This part carries a small magnet ring on a motor shaft, so that sensors see the rotor's angle without any setting at assembly. Measured rearward from a shaft shoulder, the shaft is 14.92 mm in diameter and has a flat, 6.5 mm from the axis, from 2.5 to 9.5 mm. The magnet ring has a 20 mm bore with a flat 9 mm from the axis, is 34 mm outside and 3 mm thick, and its front face must lie level with the shoulder, facing sensors ahead of it. Both flats must point the same way. The encoder behind leaves 10.5 mm of length, and other parts stay outside a 20 mm radius. It turns at 2,500 rpm with almost no load; 6,000 are made yearly.

The load is negligible, so angle and position decide everything. I turn the hub from 6061-T6 bar, which is non-magnetic and does not disturb the ring's field.

The bore is 15 mm, an easy slide on the shaft, and the front face rests on the shoulder. The front 3 mm is turned to 19.94 mm for the ring, with a 26 mm body behind as its stop; ring and hub are then level in front, and glue holds the ring there. The whole hub is 9 mm long and leaves 1.5 mm to the encoder.

A flat 8.97 mm from the axis fits the ring's own flat. In line with it, 6 mm from the front, is an M3 thread for a set screw that bears on the shaft's flat. Flat and thread are machined in one holding, so the angle comes from the part. The 5.5 mm wall gives the screw enough thread and hides it.

CAD program (OpenSCAD, mm):

```openscad
// Sense hub. Carries the sense ring on a flat, in line with the set screw that bears on the shaft's flat.
//
// The front face, which rests on the shaft's shoulder, is z = 0; the rear is toward -Z.
// Z_SENSE is the shoulder's place in the motor and cancels out here.

$fn = 96;
eps = 0.01;

// bore, diameter, length
SENSE_RING = [20, 34, 3];
SENSE_HUB = [15, 26, 9];
Z_SENSE = -210.5;
Z_HUB_SCREW = Z_SENSE - (SENSE_RING[2] + SENSE_HUB[2]) / 2;
RING_FLAT = 9;

RIM_R = (SENSE_RING[0] - 0.06) / 2;
HUB_RIM = [
    [RIM_R - 0.3, 0],
    [RIM_R, -0.3],
    [RIM_R, -SENSE_RING[2]],
    [SENSE_HUB[1] / 2, -SENSE_RING[2]],
    [SENSE_HUB[1] / 2, -SENSE_HUB[2]]
];
HUB_FLAT = RING_FLAT - 0.03;
HUB_BORE = [
    [SENSE_HUB[0] / 2, -SENSE_HUB[2]],
    [SENSE_HUB[0] / 2, -0.3],
    [SENSE_HUB[0] / 2 + 0.3, 0]
];

difference() {
    rotate_extrude()
        polygon(concat(HUB_RIM, HUB_BORE));

    // flat for the sense ring
    translate([-SENSE_RING[0] / 2, HUB_FLAT, -SENSE_RING[2]])
        cube([SENSE_RING[0], RING_FLAT, SENSE_RING[2] + eps]);

    // set screw hole
    translate([0, 0, Z_HUB_SCREW - Z_SENSE])
        rotate([-90, 0, 0])
            cylinder(d = 3, h = SENSE_HUB[1]);
}
```
